- A runner under one side of an unmanned helicopter that takes off at 32 kg and lands on rough, wet fields.
- Two landing legs hold it in sockets of 22.2 mm bore, each 48 mm long, on one straight line.
- Measured from the rear socket's middle, the front socket's middle lies 290 mm forward. An M4 bolt crosses each socket horizontally at its middle.
- It must ride over clods when the machine lands with some forward speed.
- Hard landing: 3 g on one skid, 940 N, possibly on a stone midway between the legs.
- A dealer must be able to draw it out of both sockets with hand tools.
- 200 a year.

The sockets ask for a 22 mm round, and a tube is the lightest way to fill them. I check a 1.5 mm wall with the stone midway: 940 N × 290 / 4 = 68 N m on a section modulus of 464 mm³ gives 147 MPa. 6061-T6 yields at about 240.

The tube is bent soft and then aged to full strength. One bend of 66 mm radius, three times the diameter, turns the toe up by 35° and lifts its tip 38 mm over the runner. The bend starts well ahead of the front socket, and the heel runs straight for 72 mm behind the rear bolt. With the two bolts out, the skid slides forward out of both sockets.

The 4.5 mm bolt holes are drilled in a jig after bending, so their 290 mm spacing doesn't depend on the bend.

The model, in FreeCAD:

```python
"""Skid. y points forward and z up; the rear socket's middle lies at y = -180, the front socket's at y = 110."""

import math
import FreeCAD as App
import Part
from FreeCAD import Vector

RIGHT = Vector(1, 0, 0)
CLEAR = {3: 3.4, 4: 4.5, 5: 5.5, 6: 6.6}
ARCH_Y = (-180, 110)
TUBE_D, TUBE_WALL, BEND_R = 22, 1.5, 66
SKID_HEEL, SKID_KNEE, TOE_LONG, TOE_ANGLE = -252, 262, 66, 35


def bent_tube(corners):
    """Landing gear tube along its corners."""
    heel, knee, toe = corners
    along = (knee - heel).normalize()
    axis = along.cross(toe - knee).normalize()
    angle = along.getAngle(toe - knee)
    setback = BEND_R * math.tan(angle / 2)
    bend_start = knee - along * setback
    centre = bend_start + axis.cross(along) * BEND_R

    outer = Part.Face(Part.Wire(Part.makeCircle(TUBE_D / 2, bend_start, along)))
    inner = Part.Face(Part.Wire(Part.makeCircle(TUBE_D / 2 - TUBE_WALL, bend_start, along)))
    ring = outer.cut(inner).Faces[0]

    rear = ring.extrude(heel - bend_start)
    bend = ring.revolve(centre, axis, math.degrees(angle))
    bend_end = knee + (toe - knee).normalize() * setback
    front = ring.rotated(centre, axis, math.degrees(angle)).extrude(toe - bend_end)
    return rear.multiFuse([bend, front]).removeSplitter()


TOE = Vector(0, math.cos(math.radians(TOE_ANGLE)), math.sin(math.radians(TOE_ANGLE)))
SKID_CORNERS = [Vector(0, SKID_HEEL, 0), Vector(0, SKID_KNEE, 0), Vector(0, SKID_KNEE, 0) + TOE * TOE_LONG]


def make_skid():
    holes = [Part.makeCylinder(CLEAR[4] / 2, 24, Vector(-12, y, 0), RIGHT) for y in ARCH_Y]
    return bent_tube(SKID_CORNERS).cut(holes)


result = make_skid()
Part.show(result)
```
